- Joins a pool cleaner's valve body to two water tubes, and carries a ballast rod. 50,000 a year.
- Datum: the line midway between the tubes. Stations run up it; offsets are positive toward the upper tube.
- Tubes: PVC, 30 mm outside, at offsets ±21.3, ending at station 111.
- Valve body: ASA, about 50 mm wide; two faces fall back from an edge at station 102, offset +4.5, at 21.5° (upper) and 28.5° (lower) to the line; the edge itself is rounded to a 3.7 mm radius. Across their width, both faces drop 1° from the middle to each side. Oval outlets, 26 mm wide, lie 19 to 63 mm from the edge above and 25 to 72 mm below.
- A peg on that edge ends at station 104.8, offset 1, where it is 2.6 × 6.4 mm, with 1° of draft.
- Rod: stainless steel, 12 mm, tapering to 11.4, parallel at offset −46.5, sunk from station 80 to 50. Its soft tail bears here, 17.8 mm from the lower tube's axis.
- 60 N pull along the tubes; 0.8 bar suction; sun and chlorine. Never dismantled.

Nothing here has to come apart, so I choose a plastic that takes solvent cement and stands sun: ASA, injection moulded.

Tubes and rod are parallel, so one slide can form both sockets and the rod's pocket. A second forms the saddle that sits on the valve body's two faces, with a mortise for the peg.

The sockets are 22 mm deep and taper from 30.3 to 29.9 mm, so a 30 mm tube grips before it meets the shoulder. Each offers about 2,070 mm² of cement (π × 30 × 22), and 60 N is nothing to that.

Below the sockets the ducts flatten into ovals that meet the outlets. Where a duct's inner lip would run out to a feather edge on the saddle, I cut it back to a blunt land.

The rod's pocket has 0.1 mm a side for adhesive. Its boss hangs under the lower duct, braced by three plates, and three 2.2 mm webs tie the sockets together.

The part in CadQuery (millimetres):

```python
"""Head, drawn as it stands in the cleaner: z is up, and the brief's line (STEM) rises at 45° toward -x from station 0 at (0, 0, 36).

The foot is the valve body; its roof and back are the upper and lower faces that the head sits on.
"""

import cadquery as cq
from math import cos, radians, sin, tan

DRAFT, BORE_DRAFT = 1, 0.6
PLAY = 0.2  # clearance of small moulded faces
GLUE = 0.2  # room for cement on a diameter
RIB_DRAFT = 0.5
SLOPE = 45
STEM_HEIGHT = 36
TUBE_D, TUBE_PITCH = 30, 42.6
TUBE_FROM = 111
SOCKET_R, SOCKET_EDGE_R = 17.6, 0.8
TUBE_GRIP = 0.1  # the head's tapered sockets are this much tight at their bottoms, so that the cement fuses
FLANGE_UNDER = 17.6
HEAD_HALF = 26
HEAD_WALL = 2.6
APEX, ROOF_SLOPE, BACK_SLOPE = (-69, 111.4), 23.5, 73.5
HEAD_MOUTH, LUG_R = 133, 2.2
TENON_X, TENON_W, TENON_TOP, MORTISE_WALL = (-2.5, 4.5), 3.2, 104.8, 1.8
SADDLE_ENDS, LIP_CUT = [(-7.6, 23, 55.2), (9.6, 35.5, 62.4)], (20, 10)  # on roof and back: inner lip, middle and outer tip of each duct, cut back to a blunt land
UPPER_DUCT = [(HEAD_MOUTH, 3.7, 38.9, SOCKET_R), (TUBE_FROM, 3.7, 38.7, 17.5), (75, 3.7, 35.2, 16.7), (34, 3.7, 30.2, 14.8)]
LOWER_DUCT = [(HEAD_MOUTH, 3.7, 38.9, SOCKET_R), (TUBE_FROM, 3.7, 38.9, 17.5), (75, 3.7, 37.6, 16.7), (30, 3.7, 32.2, 14.8)]
UPPER_PASSAGE = [(TUBE_FROM, 7.3, 35.3, 14), (75, 7.7, 32.2, 13.4), (28, 8.2, 26.6, 11.6)]
LOWER_PASSAGE = [(TUBE_FROM, 7.3, 35.3, 14), (75, 7.7, 34.6, 13.4), (28, 8.2, 29, 11.6)]
WEB, WEBS, WEB_FIRST, WEB_PITCH, WEB_HALF = 2.2, 3, 106, 9, 16.4
GILLS, GILL_TOP, GILL_END, GILL_PITCH, GILL_T, GILL_HALF, GILL_R, GILL_EDGE_R = 3, 55.5, -90, 10.5, 3.4, 16, 5, 1.2
NOSE_R = 3.5
TAIL_AT = (-46.5, 0, 80)
TAIL_R = 8.4
BALLAST_D, BALLAST_SUNK = 12, 30


def toward(angle):
    """The unit vector in the plane of symmetry that points forward, and down by the angle."""
    return cq.Vector(cos(radians(angle)), 0, -sin(radians(angle)))


STEM = cq.Plane(origin=(0, 0, STEM_HEIGHT), xDir=toward(SLOPE - 90), normal=toward(SLOPE) * -1)
STEM_SIDE = cq.Plane(origin=(0, 0, STEM_HEIGHT), xDir=toward(SLOPE - 90), normal=(0, -1, 0))
STEM_TOP = cq.selectors.DirectionMinMaxSelector(STEM.zDir)
CHAMBER_HALF_ANGLE, CHAMBER_SLOPE = (BACK_SLOPE - ROOF_SLOPE) / 2, (BACK_SLOPE + ROOF_SLOPE) / 2
FAR = 200


def on_stem(x, y, station):
    """The location at a station of the stem, beside its line by x and y."""
    return cq.Location(STEM) * cq.Location((x, y, station))


def apex(inset):
    """Where the foot's roof and back meet when both are set in by the inset."""
    return cq.Vector(APEX[0], 0, APEX[1]) + toward(CHAMBER_SLOPE) * (inset / sin(radians(CHAMBER_HALF_ANGLE)))


PIVOT = apex(HEAD_WALL + NOSE_R + PLAY)


def turned(*points):
    """The solid that a profile of (radius, height) sweeps about z."""
    return cq.Workplane("XZ").polyline(points).close().revolve(360, (0, 0, 0), (0, 1, 0))


def head_skin():
    """The foot's wedge, whose roof and back fall away to both sides of y = 0."""
    tip, floor = apex(0), FLANGE_UNDER + 1
    rear = tip + toward(BACK_SLOPE) * ((tip.z - floor) / sin(radians(BACK_SLOPE)))
    front = tip + toward(ROOF_SLOPE) * ((tip.z - floor) / sin(radians(ROOF_SLOPE)))
    side = (
        cq.Sketch()
        .polygon([(p.x, p.z) for p in (tip, rear, front, tip)])
        .vertices(">Y")
        .fillet(NOSE_R + PLAY)
    )
    return cq.Workplane("XZ").placeSketch(side).extrude(HEAD_HALF + 2, taper=DRAFT).mirror("XZ", union=True)


def saddle_plane(slope, side):
    """The outer side of the foot's roof (1) or back (-1): x runs down the wall from beside PIVOT, and z out from it."""
    outward = toward(slope - side * 90)
    return cq.Plane(origin=PIVOT + outward * (NOSE_R + PLAY + HEAD_WALL), xDir=toward(slope), normal=outward)


def tenon(play):
    """The foot's tenon, which stands on its apex and centres the head's saddle."""
    length = 18
    section = (
        cq.Sketch()
        .push([(sum(TENON_X) / 2, 0)])
        .rect(TENON_X[1] - TENON_X[0] + 2 * play, TENON_W + 2 * play)
        .reset()
        .vertices()
        .fillet(0.8 + play)
    )
    return (
        cq.Workplane(STEM)
        .workplane(offset=TENON_TOP + play - length)
        .placeSketch(section)
        .extrude(length, taper=DRAFT)
        .faces(STEM_TOP)
        .edges()
        .chamfer(0.4)
    )


def duct(rows, side, ruled=False):
    """A loft of ovals along the stem, on its upper (1) or lower (-1) side."""
    ovals = []
    for station, inner, outer, half in rows:
        stretch = cq.Matrix([[-side * (outer - inner) / 2, 0, 0, 0], [0, -side * half, 0, 0], [0, 0, 1, 0]])
        oval = cq.Wire.assembleEdges([cq.Edge.makeCircle(1).transformGeometry(stretch)])
        ovals.append(oval.moved(on_stem(side * (inner + outer) / 2, 0, station)))
    return cq.Workplane(obj=cq.Solid.makeLoft(ovals, ruled))


def tube_seat():
    """A solvent-cement socket for the 30 mm tube, tapered after ASTM D2466: it grips the tube before the shoulder stops it."""
    r, depth = (TUBE_D - TUBE_GRIP) / 2, HEAD_MOUTH - TUBE_FROM
    mouth = r + depth * tan(radians(RIB_DRAFT))
    return turned((0, 0), (r, 0), (mouth, depth - 0.5), (mouth + 0.5, depth), (mouth + 0.6, depth + 2 * LUG_R), (0, depth + 2 * LUG_R))


def ballast_r(z):
    """The ballast's radius at a distance from its middle: it tapers to both ends, and so fits its drafted pocket either way round."""
    return BALLAST_D / 2 - abs(z) * tan(radians(BORE_DRAFT))


def ballast_pocket():
    """The head's pocket for the ballast, down from its chamfered mouth at z = 0."""
    return turned((0, 0), (BALLAST_D / 2 + 0.5, 0), (ballast_r(0.4) + GLUE / 2, -0.4), (ballast_r(BALLAST_SUNK) + GLUE / 2, -BALLAST_SUNK), (0, -BALLAST_SUNK))


def head_bores():
    """The two tube sockets with their passages, and the ballast's pocket."""
    bores = duct(UPPER_PASSAGE, 1, ruled=True).union(duct(LOWER_PASSAGE, -1, ruled=True))
    seat = tube_seat().val()
    for x in (-TUBE_PITCH / 2, TUBE_PITCH / 2):
        bores = bores.union(seat.moved(on_stem(x, 0, TUBE_FROM)))
    return bores.union(ballast_pocket().val().moved(on_stem(*TAIL_AT)))


def saddle_planes():
    return [saddle_plane(slope, side) for slope, side in ((ROOF_SLOPE, 1), (BACK_SLOPE, -1))]


def drafted_plate(blank, thickness, edge_r=0):
    """A plate about z = 0 that thins to both sides of y = 0, as the two mould halves draw it."""
    half = blank.val().BoundingBox().ymax + 1
    thin, thick = (thickness / 2 + side * half * tan(radians(BORE_DRAFT)) for side in (-1, 1))
    wedge = (
        cq.Workplane("YZ")
        .polyline([(-half, -thick), (half, -thin), (half, thin), (-half, thick)])
        .close()
        .extrude(FAR, both=True)
    )
    plate = blank.intersect(wedge)
    if edge_r:
        plate = plate.edges("not |Z").fillet(edge_r)
    one_side = cq.Workplane().box(2 * FAR, FAR, FAR, centered=(True, False, True))
    return plate.intersect(one_side).mirror("XZ", union=True)


def ballast_casing(end):
    """The round casing of the ballast, from its mouth at z = 0 to its blunt end."""
    return turned((0, 0), (TAIL_R, 0), (TAIL_R, end), (0, end)).edges("<Z").fillet(4)


def gill(length):
    blank = (
        cq.Workplane()
        .box(length, 2 * GILL_HALF, 2 * GILL_T, centered=(False, True, True))
        .edges("|Z and <X")
        .fillet(GILL_R)
    )
    return drafted_plate(blank, GILL_T, GILL_EDGE_R)


def web():
    return drafted_plate(cq.Workplane().box(TUBE_PITCH - 4, 2 * WEB_HALF, 2 * WEB), WEB)


def make_head():
    """The two tube sockets, whose ducts straddle the foot's roof and back like a saddle."""
    head = duct(UPPER_DUCT, 1).union(duct(LOWER_DUCT, -1))
    head = head.faces(STEM_TOP).edges().fillet(SOCKET_EDGE_R)
    for plane, (_, middle, tip) in zip(saddle_planes(), SADDLE_ENDS):
        beyond = (
            cq.Sketch()
            .push([(middle + FAR / 2, 0)])
            .rect(FAR, FAR)
            .reset()
            .push([(middle, 0)])
            .ellipse(tip - middle, SOCKET_R, mode="s")
            .reset()
            .clean()
        )
        head = head.cut(cq.Workplane(plane).placeSketch(beyond).extrude(HEAD_WALL, both=True))

    # Webs that tie the sockets together, and a thumb lug on each side of their mouths
    head = head.union(
        cq.Workplane(STEM_SIDE).moveTo(0, HEAD_MOUTH - 0.5 - 30).rect(12, 60).extrude(WEB / 2, both=True)
    )
    head = head.union(  # the mortise's boss
        cq.Workplane(STEM_SIDE).moveTo(0, WEB_FIRST - 15).rect(12, 30).extrude(TENON_W / 2 + MORTISE_WALL, both=True)
    )
    plate = web().val()
    for k in range(WEBS):
        head = head.union(plate.moved(on_stem(0, 0, WEB_FIRST + k * WEB_PITCH)))
    lug_y, lug_length = (TUBE_D / 2 + SOCKET_R - 0.4) / 2, SOCKET_R - TUBE_D / 2
    for side in (-1, 1):
        head = head.union(
            cq.Workplane(STEM_SIDE)
            .workplane(offset=side * lug_y - lug_length / 2)
            .pushPoints([(x, HEAD_MOUTH - 0.4) for x in (-TUBE_PITCH / 2, TUBE_PITCH / 2)])
            .circle(LUG_R)
            .extrude(lug_length)
        )

    # The ballast's boss under the lower socket, braced to the back by three gills
    boss = ballast_casing(-BALLAST_SUNK - HEAD_WALL).val()
    head = head.union(boss.moved(on_stem(*TAIL_AT)))
    head = head.union(
        cq.Workplane(STEM_SIDE)
        .moveTo(TAIL_AT[0] + TAIL_R, TAIL_AT[2] - 1 - BALLAST_SUNK / 2)
        .rect(2 * TAIL_R, BALLAST_SUNK)
        .extrude(WEB / 2, both=True)
    )
    for k in range(GILLS):
        head = head.union(gill(44 - 7 * k).translate((GILL_END + k * GILL_PITCH, 0, GILL_TOP - k * GILL_PITCH)))

    head = head.cut(head_skin()).cut(tenon(GLUE / 2)).cut(head_bores())

    # What is cut from the inner lip of each duct, where it would run out to a feather edge
    for plane, (lip, _, _) in zip(saddle_planes(), SADDLE_ENDS):
        middle = lip + LIP_CUT[0]
        feather = (
            cq.Sketch()
            .push([(middle, 0)])
            .ellipse(*LIP_CUT)
            .reset()
            .push([(middle + FAR / 2, 0)])
            .rect(FAR, FAR, mode="s")
            .reset()
            .clean()
        )
        head = head.cut(cq.Workplane(plane).workplane(offset=-1).placeSketch(feather).extrude(1 + HEAD_WALL))
    return head


result = make_head()
```
